The part closes the top of a folding propeller's hub. Two blades turn on pillars, and your part ties the pillars' tops together so that they are held at both ends.

From the rotor's axis, the pillars stand at x = ±12.5. They are 6 mm across, tapped M3, and end level with a solid bridge between them. Two M3 screws into the motor pass through that bridge at y = ±7. Under your part, round each pillar, lies a spring washer 12 mm across that pushes up with 12 N.

Each blade pulls outward with 530 N at full speed; take half of that here. When the aircraft is folded, another arm passes overhead: nothing, button heads of 1.65 mm included, may rise more than 4.5 mm above the pillars. It flies in rain. An aircraft has four propellers, so we need 4,000 a year.

All this part does is pull and press in one plane, so it is a flat plate, laser-cut from 7075, tumbled and anodised.

At 2 mm thick it rises 3.65 mm above the pillars with its screw heads, under the 4.5 mm that the folded arm allows. The ends are rounded to 7.5 mm about the pillars, which covers the 12 mm spring washers fully. The middle swells to 22 mm, to leave metal outside the two motor screws.

The pull is easily carried. At a pillar's hole the section is 15 - 3.2 = 11.8 mm wide, and 265 N over 11.8 x 2 mm is 11 MPa.

The four holes are 3.2 mm, close to the M3 screws, so the plate can't shift far and upset the balance. It has no hole over the shaft. The outline is symmetrical about both axes and can go on either way up.

CAD program (build123d, mm):

```python
"""Hub plate."""

import math
from build123d import *

CLOSE_M3 = 3.2
BLADE_PIVOT = 12.5
HUB_END_R = 7.5
HUB_WAIST_R = 11
HUB_SCREW_Y = 7
HUB_PLATE_T = 2


def polar(r, degrees):
    return r * math.cos(math.radians(degrees)), r * math.sin(math.radians(degrees))


HUB_SCREWS, PILLARS = [(0, -HUB_SCREW_Y), (0, HUB_SCREW_Y)], [(BLADE_PIVOT, 0), (-BLADE_PIVOT, 0)]


def hub_outline():
    a = math.degrees(math.acos((HUB_WAIST_R - HUB_END_R) / BLADE_PIVOT))
    waist, end = polar(HUB_WAIST_R, a), polar(HUB_END_R, a)
    with BuildSketch() as outline:
        with BuildLine():
            for s in (1, -1):
                tip = [(s * (BLADE_PIVOT + end[0]), t * end[1]) for t in (1, -1)]
                ThreePointArc(tip[0], (s * (BLADE_PIVOT + HUB_END_R), 0), tip[1])
                ThreePointArc((waist[0], s * waist[1]), (0, s * HUB_WAIST_R), (-waist[0], s * waist[1]))
                Line((s * waist[0], waist[1]), tip[0])
                Line((s * waist[0], -waist[1]), tip[1])
        make_face()
    return outline.sketch


def hub_plate_outline():
    with BuildSketch() as outline:
        add(hub_outline())
        with Locations(PILLARS + HUB_SCREWS):
            Circle(CLOSE_M3 / 2, mode=Mode.SUBTRACT)
    return outline.sketch


with BuildPart() as plate:
    extrude(hub_plate_outline(), amount=HUB_PLATE_T)

result = plate.part
```
